An operator's monitor stands on a swinging pole beside a machine's load ports. This piece joins the two.

Requirements, measured from the pole's axis and the monitor's middle height:
- The pole is an aluminium tube, 38 mm outside with a 3 mm wall. It ends 15 mm above the middle height, and its open top must be covered.
- An aluminium plate, 120 mm square, carries the monitor. Its rear face is upright, 68 mm from the axis.
- The monitor weighs 5 kg, with its centre about 92 mm from the axis.
- It must not turn or slip when the monitor is pushed by hand.
- Clean room: smooth, wipeable, no loose parts.
- One a machine, 20 machines a year.

Pole and plate are both aluminium, so a 6061 block welded to each gives a joint that can't slip and has no screws to shed particles. At 20 a year it is milled from solid, the socket first, then powder coated together with the frame it is welded into.

The socket is 38.2 mm across and 35 mm deep, so the tube slides in before welding. It stops 15 mm above the monitor's middle, where the pole ends. The 5 mm left above it is the cap.

Round the pole the body is 54 mm across, which leaves a wall of 7.9 mm. A block of the same width and 40 mm high runs out to 68 mm and meets the plate flat. The monitor's moment is only 5 x 9.81 x 0.092 = 4.5 N m, so the section is set by weld length and not by strength.

CAD program (build123d, mm):

```python
"""Monitor mount."""

from functools import cache
from build123d import *

POLE_D = 38
POLE_Z = (820, 1495)
MONITOR_PLATE_T = 6
MONITOR_Z = 1480
MONITOR_OUT = 110
MONITOR_BACK = MONITOR_OUT - 36
ADD = Mode.ADD
CUT = Mode.SUBTRACT
ACROSS = {"X": Plane.YZ, "Y": Plane.XZ, "Z": Plane.XY}  # sketches are drawn in (y, z), (x, z) and (x, y)


def push(sketch, start, end, axis="Z", mode=ADD):
    """Extrudes a flat sketch from start to end along an axis."""
    sense = -1 if axis == "Y" else 1
    plane = ACROSS[axis].offset(sense * start)
    extrude([plane * face for face in sketch.faces()], amount=sense * (end - start), dir=plane.z_dir, mode=mode)


def block(x0, x1, y0, y1, z0, z1, mode=ADD):
    with Locations(((x0 + x1) / 2, (y0 + y1) / 2, (z0 + z1) / 2)):
        Box(abs(x1 - x0), abs(y1 - y0), abs(z1 - z0), mode=mode)


def boss(d, start, end, at=((0, 0),), axis="Z", mode=ADD):
    with BuildSketch(mode=Mode.PRIVATE) as circles:
        with Locations(*at):
            Circle(d / 2)
    push(circles.sketch, start, end, axis, mode)


def bore(d, start, end, at=((0, 0),), axis="Z"):
    if at:
        boss(d, start, end, at, axis, CUT)


@cache
def make_monitor_mount():
    """It caps the pole."""
    with BuildPart() as mount:
        boss(54, -20, 20)
        block(0, MONITOR_BACK - MONITOR_PLATE_T, -27, 27, -20, 20)
        bore(POLE_D + 0.2, -20, POLE_Z[1] - MONITOR_Z)
    return mount.part


result = make_monitor_mount()
```
